- Pivot on which a light vehicle's front wheel carrier steers, about 30 degrees each way.
- Datum: mid-height of the fork that holds it.
- The fork has two 8 mm plates with inner faces 60 mm apart and reamed 16 mm bores. They are 36 mm wide and stand free for 47 mm, from the end of the axle beam to the pin's axis.
- Between them turns the carrier, on two bronze bushes of 16 mm bore and 20 mm length, centred 17.6 mm above and below the datum. Over the bushes' 2 mm flanges it is 59.2 mm high, which leaves 0.8 mm of play.
- The pin must stay still in the fork while the carrier turns.
- Below the fork go a 5 mm washer with a 12.5 mm hole and an M12 lock nut, 14.4 mm high.
- Wheel load bends the joint with 180 N m. Braking adds 140 N m at right angles.
- Greased, but exposed to spray; 200 a year.

The two moments combine to 228 N m. Over the 68 mm between plate centres that is 3.35 kN at each plate, 16.4 mm from the bush's centre: 55 N m in the pin. At 15.96 mm diameter the stress is about 138 MPa, which C45 carries without hardening.

I turn the pin from 22 mm hexagon bar. The bar's own flats become the 8 mm thick head, so no milling is needed and a stop can hold it.

The plain shank is 75.7 mm long, while the fork measures 76 mm over its plates. The washer therefore clamps the plate first. Only the carrier stands between the plates, so the nut pulls them together, but by no more than 0.3 mm: then the washer meets the pin's shoulder. Each plate gives way by 1 mm under 9.3 kN, so this takes 1.4 kN, or some 3 N m on the nut. The carrier keeps 0.5 mm of play and turns freely. The nut is tightened on the shoulder, at 25 N m.

Friction alone doesn't surely hold the pin still. The 228 N m press each bush on the pin with 6.5 kN, so at a friction of 0.1 the carrier drags the pin round with 10 N m. Against that, the plates' bores hold it with 5 N m, and the clamped head and washer with 3 N m. So I ask the fork's designer for a stop: a 10 mm square bar, 20 mm long, laid across the top of the upper plate on the beam's side, close against a flat of the head, and welded with 3 mm fillets along its other three sides. It also holds the head while the nut is tightened. Those 25 N m load it most, with 3.9 kN at the flat's edge, 6.4 mm from its middle; the carrier's 10 N m make 1.6 kN there.

Below the shank, 21 mm of M12 end takes washer and nut and leaves only the chamfer showing. A relief groove lies within the washer's thickness, so the nut runs on full thread. Zinc plating protects it.

The model, in build123d:

```python
"""Kingpin. The origin is under its head, 38 mm above the fork's mid-height, and z points down."""

import math
from build123d import *

RELIEF_R = 4.7
LAND = 2
KINGPIN_D = 16
DEEP_TUBE = 60
FORK_T = 8


def polar(radius, degrees):
    return radius * math.cos(math.radians(degrees)), radius * math.sin(math.radians(degrees))


def line_of(corners, inset=0, closed=True):
    """Lines and arcs through corners (u, v, radius), moved to their left by inset."""
    spots, count, turns = [Vector(c[0], c[1]) for c in corners], len(corners), []
    for k, spot in enumerate(spots):
        come, go = (spot - spots[k - 1]).normalized(), (spots[(k + 1) % count] - spot).normalized()
        if not closed and k in (0, count - 1):
            come = go = go if k == 0 else come
        angle = math.atan2(come.cross(go).Z, come.dot(go))
        left = Vector(0, 0, 1).cross(come + go).normalized()
        spot += left * (inset / math.cos(angle / 2))
        radius = corners[k][2] - inset * math.copysign(1, angle) if corners[k][2:] and corners[k][2] else 0
        leg, bulge = radius * abs(math.tan(angle / 2)), math.copysign(radius / math.cos(angle / 2) - radius, angle)
        turns.append((spot - come * leg, spot + left * bulge, spot + go * leg) if radius > 0 else (spot,))
    edges = []
    for k, turn in enumerate(turns):
        if len(turn) == 3:
            edges.append(Edge.make_three_point_arc(*turn))
        if (closed or k < count - 1) and (turns[(k + 1) % count][0] - turn[-1]).length > 1e-6:
            edges.append(Edge.make_line(turn[-1], turns[(k + 1) % count][0]))
    return Wire(edges)


def outline(corners, inset=0):
    """The sketch inside corners that run anticlockwise."""
    return Face(line_of(corners, inset))


def pad(corners, plane, start, end, mode=Mode.ADD, inset=0):
    """Extrudes an outline from start to end along the plane's normal."""
    extrude(plane.offset(start) * outline(corners, inset), end - start, dir=plane.z_dir, mode=mode)


def turned(corners, plane=Plane.XY, mode=Mode.ADD):
    """Revolves corners (radius, height) about the plane's normal."""
    revolve(plane * (Plane.XZ * outline(corners)), Axis(plane.origin, plane.z_dir), mode=mode)


def circle_of(count, diameter, first=45):
    return [polar(diameter / 2, first + k * 360 / count) for k in range(count)]


KINGPIN_GRIP, KINGPIN_AF, KINGPIN_HEAD_T, KINGPIN_THREAD = DEEP_TUBE + 2 * FORK_T - 0.3, 22, 8, 21


def threaded_end(start, end):
    """Corners of an M12 end with a land for the washer, a relief and a lead-in."""
    return [(6, start), (6, start + LAND), (RELIEF_R, start + LAND), (RELIEF_R, start + LAND + 3), (6, start + LAND + 3), (6, end - 1.3), (RELIEF_R, end), (0, end)]


KINGPIN_R = KINGPIN_D / 2 - 0.02
KINGPIN_PROFILE = [(0, 0), (KINGPIN_R, 0), (KINGPIN_R, KINGPIN_GRIP - 0.8), (KINGPIN_R - 0.8, KINGPIN_GRIP), *threaded_end(KINGPIN_GRIP, KINGPIN_GRIP + KINGPIN_THREAD)]


def hexagon(across_flats, start, end, mode=Mode.ADD):
    pad(circle_of(6, across_flats / math.cos(math.pi / 6), 0), Plane.XY, start, end, mode)


with BuildPart() as pin:
    hexagon(KINGPIN_AF, -KINGPIN_HEAD_T, 0)
    turned(KINGPIN_PROFILE)

result = pin.part
```
